A spraying drone's frame has two flat decks, 40 mm apart, and between them side beams whose inner faces are 296 mm apart. This part ties the decks together across the frame, once ahead of the tank and once behind it.

Measured from its middle, x sideways:
- M4 bolts clamp both decks and the part at x = ±85 and ±135, on its centre line. Each pulls with about 3 kN, and the decks must stay 40 mm apart.
- At the rear, two 7.5 mm power leads and a 3 mm signal lead cross it fore and aft at x = 109 and again at x = -109, at mid-height. Each bundle needs a smooth way 22 mm wide.
- At the rear, a battery stands 12 mm ahead of its centre line and an electrical box 13.5 mm behind it.
- It gets wet with rain and crop chemicals.
- 800 are needed a year.

The decks and beams ask for a straight bar 40 high and 296 long, so I saw it from 6061 box tube, 20 x 40 x 1.5, and drill it. At 20 wide it stays clear of battery and box.

The bolts are the hard part. A 3 kN pull in the middle of a 17 mm wide, 1.5 mm thick wall would bend it with about 1000 MPa, and the tube would cave in. So each bolt gets an 8 mm aluminium spacer. The top wall has 8.2 mm holes that let the spacer drop through, and the bottom wall only 4.5 mm ones, on which it stands. The spacer then takes the clamping force.

Two 24 mm holes through the side walls at x = ±109 pass the leads. They leave 1 mm all round for a nylon bush with a 22 mm bore, which covers the cut edges. Above and below each hole 8 mm of the tube's height remains. The part is anodised against the chemicals.

CAD program (CadQuery, mm):

```python
"""Cross member."""

import cadquery as cq

CLEAR = {3: 3.4, 4: 4.5, 5: 5.5, 6: 6.6}  # clearance holes
BEAM_W = 20
BEAM_H = 40
BEAM_WALL = 1.5
BEAM_X = 158
CROSS_L = 2 * BEAM_X - BEAM_W
CROSS_BOLTS, CROSS_WAY_X, CROSS_WAY_D = (-135, -85, 85, 135), 109, 24
SPACER_HOLE = 8.2


def holes(places, d, depth, plane="XY", both=False):
    return cq.Workplane(plane).pushPoints(places).circle(d / 2).extrude(depth, both=both)


def pair(x, y):
    return [(-x, y), (x, y)]


def box_section(w, h, wall, length):
    outer = cq.Workplane("YZ").rect(w, h).extrude(length / 2, both=True).edges("|X").fillet(wall)
    inner = cq.Workplane("YZ").rect(w - 2 * wall, h - 2 * wall).extrude(length / 2, both=True)
    return outer.cut(inner)


bolts = [(x, 0) for x in CROSS_BOLTS]

member = (
    box_section(BEAM_W, BEAM_H, BEAM_WALL, CROSS_L)
    .cut(holes(bolts, CLEAR[4], -BEAM_H))
    .cut(holes(bolts, SPACER_HOLE, BEAM_H))
    .cut(holes(pair(CROSS_WAY_X, 0), CROSS_WAY_D, BEAM_W, "XZ", both=True))
)

result = member
```
